A robot's levelling rod turns on a Ø30 pin that stands out of a bearing boss, and this part closes the boss round the pin, holds the outer bearing ring and carries a 30 × 47 × 7 lip seal against flour dust. From the boss's face, Ø96, the ring lies 4 mm down under 1 mm of shims in a Ø62 bore, six M5 threads stand on a 78 mm circle, and the rod sweeps past 8 mm above. The ring pushes outward with about 1.7 kN; 400 a year.

Only 8 mm lies between the boss and the moving rod, and the seal alone needs 7. I make the flange 6 mm thick, which leaves 2 mm to run in, and let the seal's seat reach down through the spigot. It is Ø47 and 7 mm deep, from the spigot's end to a 2 mm lip that the seal is pressed against. The lip's Ø34 opening clears the pin by 2 mm all round.

The spigot is Ø61.96 and 3 mm long, so it meets the shims as the flange seats. The rod passes over the screws, so their heads are countersunk.

It is turned from 6061 bar in two chuckings. The 1.7 kN comes to about 280 N on each M5 screw.

The model, in build123d:

```python
"""Stub retainer."""

import math
from typing import NamedTuple
from build123d import *

DRILL_POINT = 140


def polar(length, angle, start=(0, 0)):
    return (start[0] + length * math.cos(math.radians(angle)), start[1] + length * math.sin(math.radians(angle)))


def ring(circle, count, first=0):
    return [polar(circle / 2, first + 360 * k / count) for k in range(count)]


def facing(origin, way):
    """A plane whose normal points out of the metal."""
    return Plane(origin=origin, x_dir=(0, 1, 0) if abs(way[0]) == 1 else (1, 0, 0), z_dir=way)


class Holes(NamedTuple):
    """A pattern of holes from one face. kind: drilled, tapped or reamed; head: a counterbore (d, depth) or a countersink (d,)."""
    mouth: Plane
    points: list
    d: float
    depth: float
    kind: str = "drilled"
    through: bool = False
    head: tuple = ()
    fine: float = 0
    point: float = DRILL_POINT

    @property
    def pitch(self):
        return self.fine or PITCH[self.d]

    @property
    def drill(self):
        return self.d - self.pitch if self.kind == "tapped" else self.d - (0.2 if self.d < 13 else 0.25) if self.kind == "reamed" else self.d

    @property
    def drill_depth(self):
        return self.depth + (2.5 * self.pitch if self.kind == "tapped" else 1.5 if self.kind == "reamed" and self.point == DRILL_POINT else 0)

    def spots(self, lift=0):
        return [Location(self.mouth) * Pos(u, v, lift) for u, v in self.points]


UP = (0, 0, 1)
PITCH = {3: 0.5, 4: 0.7, 5: 0.8, 6: 1, 8: 1.25, 10: 1.5, 12: 1.75, 16: 2}
CLEAR = {3: 3.4, 4: 4.5, 5: 5.5, 6: 6.6, 8: 9, 10: 11, 12: 13.5, 16: 17.5, 20: 22}
SINK = 2.24  # head of an ISO 10642 screw, in diameters
SLIP = 0.04
BREAK = 0.5  # edges of turned pieces


class Taper(NamedTuple):
    bore: float
    od: float
    width: float
    cone: float
    cup: float
    roller: float
    rollers: int
    angle: float
    lean: float
    apex: float


PIVOT_BEARING = Taper(30, 62, 17.25, 16, 14, 7.5, 16, 13.9, 11.9, 100)  # 30206
STUB_SEAL = (30, 47, 7)
CAP_SCREW = 5
CAP_SCREWS = 6
STUB_CAP_D = 95
STUB_CIRCLE = 78
SHIM = 1
STUB_GAP = 2
STUB_SEAL_AT = 4
STUB_INNER = 12
RETAINER_THICK = 6


def broken(profile):
    """A turned section (radius, z); a third number chamfers that corner."""
    points = []
    for before, (r, z, *edge), after in zip(profile[-1:] + profile[:-1], profile, profile[1:] + profile[:1]):
        for other in (before, after) if edge else ():
            run = math.dist((r, z), other[:2])
            points.append((r + (other[0] - r) * edge[0] / run, z + (other[1] - z) * edge[0] / run))
        points += [] if edge else [(r, z)]
    return points


def turned(profile):
    with BuildPart() as part:
        with BuildSketch(Plane.XZ):
            Polygon(*broken(profile), align=None)
        revolve(axis=Axis.Z)
    return part.part


def drill(*patterns):
    """Cuts patterns of holes into the part that is being built."""
    for holes in patterns:
        r, core = holes.d / 2, holes.drill / 2
        mouth = [(r, 1)]
        if len(holes.head) == 2:
            mouth = [(holes.head[0] / 2, 1), (holes.head[0] / 2, -holes.head[1]), (r, -holes.head[1])]
        elif holes.head:
            mouth = [(holes.head[0] / 2, 1), (holes.head[0] / 2, 0), (r, r - holes.head[0] / 2)]
        point = core / math.tan(math.radians(holes.point / 2))
        if holes.through:
            foot = [(r, -holes.depth - 0.5), (0, -holes.depth - 0.5)]
        else:
            foot = [(r, -holes.depth), *([(core, -holes.depth), (core, -holes.drill_depth)] if holes.drill_depth > holes.depth else []), (0, -holes.drill_depth - point)]
        tool = turned([(0, 1), *mouth, *foot])
        add([spot * tool for spot in holes.spots()], mode=Mode.SUBTRACT)


def retainer_profile(d, thick, seat, spigot, seal, seal_back):
    """An open cap that holds a lip seal against a shoulder at seal_back."""
    r, lip = (seat - SLIP) / 2, seal[0] / 2 + 2
    return [(lip, seal_back), (seal[1] / 2, seal_back), (seal[1] / 2, -spigot, 1), (r, -spigot, BREAK), (r, 0), (d / 2, 0, BREAK), (d / 2, thick, 1), (lip, thick, BREAK)]


def cap_holes(circle, thick):
    return Holes(facing((0, 0, thick), UP), ring(circle, CAP_SCREWS, 30), CLEAR[CAP_SCREW], thick, through=True, head=(SINK * CAP_SCREW,))


STUB_RETAINER = retainer_profile(STUB_CAP_D, RETAINER_THICK, PIVOT_BEARING.od, STUB_INNER - STUB_GAP - RETAINER_THICK - SHIM, STUB_SEAL, RETAINER_THICK + STUB_GAP - STUB_SEAL_AT)
STUB_RETAINER_HOLES = cap_holes(STUB_CIRCLE, RETAINER_THICK)


def turned_piece(profile, *holes):
    with BuildPart() as piece:
        add(turned(profile))
        drill(*holes)
    return piece.part


result = turned_piece(STUB_RETAINER, STUB_RETAINER_HOLES)
```
